Foam skin has to be clamped to the plastic frame of a 41 g toy aircraft without being crushed or torn through in a 1 m fall. At each fixing a frame boss, 2.6 mm across its top, comes up through a 3 mm hole in the foam. Before clamping, the foam's seat stands 0.3 mm higher than the boss. The screw is 1.2 × 4 mm, with a head 2.3 mm wide and 1 mm high, and the boss has a pilot hole 3.6 mm deep. Solid foam surrounds the fixing to a diameter of 9.4 mm. The part between screw and foam is wanted here; it shows on the wing, and we use 1,600,000 a year.

The screw head is smaller than the hole in the foam, so by itself it would hold nothing. A round cap of 5.8 mm gives a bearing ring of about 19 mm² outside the 3 mm hole and still leaves 1.8 mm of solid foam round it.

Its underside is flat. Tightening presses the foam down by 0.3 mm, then the cap meets the boss and stops, however hard the screw is driven.

The floor under the head is 0.9 mm thick, which leaves 3.1 mm of the screw in the 3.6 mm pilot. The cap is 2 mm high, so the 1 mm head sits 0.1 mm below its rim in a 2.7 mm recess. The top edge is rounded by 0.8 mm, because hands and furniture will meet it.

PP injection moulding suits the number, and the plain round shape needs no side action in the tool.

CAD program (CadQuery, mm):

```python
"""Screw cap."""

import cadquery as cq

CLEAR_D = 1.4
CAP_D = 5.8
CAP_H = 2
CAP_FLOOR = 0.9
HEAD_ROOM = 2.7

result = (
    cq.Workplane("XY")
    .circle(CAP_D / 2)
    .extrude(CAP_H)
    .faces(">Z")
    .edges()
    .fillet(0.8)
    .faces(">Z")
    .workplane(origin=(0, 0, CAP_H))
    .cboreHole(CLEAR_D, HEAD_ROOM, CAP_H - CAP_FLOOR)
)
```
